Please design the cylindrical wall of an upright compressed air tank, working at 13.8 bar. Heights are from its lower end, angles from the right-hand side.

- Each end takes a dished head, 610 mm outside, with a lip, made to fit the bore, that enters 20 mm.
- Four pipe bosses, 76 mm across, pass through the wall at 0 and 180 degrees, 150 mm from each end.
- A gauge boss, 25 mm across with a 10.6 mm bore, sits on the outside at 90 degrees, 1,150 mm up.
- A plate bracket, 140 mm wide, lands on the outside at 90 degrees, 900 mm up.

The wall must hold at least 350 litres, be no longer than 1,600 mm and weigh at most 120 kg. Damp air rusts the inside, so allow 0.5 mm of loss. No joint will be radiographed. We build 3,000 a year.

The heads fix 610 mm outside, so wall and length are left to choose. P355 allows about 146 MPa, or 102 MPa at a weld that is not radiographed. The wall needed is 1.38 x 300 / 101 = 4.1 mm. With 0.5 mm for rust, 5 mm is the next plate. 6 mm would weigh about 127 kg, over the limit.

A length of 1,430 mm holds 404 litres and weighs 106 kg.

The plate is laser cut flat with all its holes, rolled, and closed by one butt weld. That seam lies at 235 degrees, 55 degrees from the nearest port. The pipe boss holes are 77.5 mm, so a 76 mm boss enters freely. Their centres sit 0.7 mm high, so each boss rests on the hole's lower edge at the right height for tacking. The gauge hole is 19 mm: the 25 mm boss sits on its rim, and there is room inside for a weld round the bore.

The part in FreeCAD (millimetres):

```python
"""Shell."""

import math

import FreeCAD as App
import Part
from FreeCAD import Vector

WALL = 5  # plate thickness
BACK = 90  # angle of the rear side, from +x
TANK_R = 305
BORE_R = TANK_R - WALL
SHELL_L = 1430  # the ends are square; the girth welds to the heads are not drawn
SHELL_SEAM = 235  # angle of the lengthwise weld
BEAD_W, BEAD_H = 10, 0.2  # the lengthwise butt weld is nearly flush
SIDE_HOLE, HOLE_RISE = 77.5, 0.7  # the boss goes in freely, and lies on the hole's lower edge for tacking
PORT_ANGLES = (180, 0)
PORT_INSET = 150  # from each girth seam
PORT_HEIGHTS = (PORT_INSET, SHELL_L - PORT_INSET)
SIDE_PORTS = [(angle, z) for z in PORT_HEIGHTS for angle in PORT_ANGLES]
GAUGE_PORT = (BACK, 1150)
GAUGE_HOLE = 19  # the boss sits on its rim, and the inner fillet lies in it
SHELL_HOLES = [((angle, z + HOLE_RISE), SIDE_HOLE) for angle, z in SIDE_PORTS] + [(GAUGE_PORT, GAUGE_HOLE)]


def on_shell(angle, z):
    """A place on the shell's outside, with z pointing out."""
    turn = App.Placement(Vector(0, 0, 0), App.Rotation(Vector(0, 0, 1), angle))
    return turn * App.Placement(Vector(TANK_R, 0, z), App.Rotation(Vector(0, 1, 0), 90))


def welded_ring(radius, seam):
    """The section of a rolled plate, with the bead of its butt weld."""
    y = BEAD_W / 2
    x = math.sqrt(radius**2 - y**2)
    top = radius + BEAD_H
    plate = Part.Arc(Vector(x, y, 0), Vector(-radius, 0, 0), Vector(x, -y, 0)).toShape()
    bead = Part.makePolygon([Vector(x, -y, 0), Vector(top, -y, 0), Vector(top, y, 0), Vector(x, y, 0)])
    outside = Part.Face(Part.Wire([plate] + bead.Edges))
    bore = Part.Face(Part.Wire(Part.makeCircle(radius - WALL)))
    ring = outside.cut(bore).Faces[0]
    return ring.rotated(Vector(0, 0, 0), Vector(0, 0, 1), seam)


def ellipse(x_radius, y_radius, z):
    """An ellipse across z, starting on its long axis."""
    center = Vector(0, 0, z)
    if x_radius >= y_radius:
        curve = Part.Ellipse(Vector(x_radius, 0, z), Vector(0, y_radius, z), center)
    else:
        curve = Part.Ellipse(Vector(0, y_radius, z), Vector(-x_radius, 0, z), center)
    return Part.Wire(curve.toShape())


shell = welded_ring(TANK_R, SHELL_SEAM).extrude(Vector(0, 0, SHELL_L))
for port, d in SHELL_HOLES:  # rolling closes a hole inside and opens it outside
    sections = []
    for depth in (0, 2 * WALL):
        sections.append(ellipse(d / 2, (TANK_R - depth) * math.tan(d / (TANK_R + BORE_R)), -depth))
    hole = Part.makeLoft(sections, True)
    hole.Placement = on_shell(*port)
    shell = shell.cut(hole)

result = shell
Part.show(result)
```
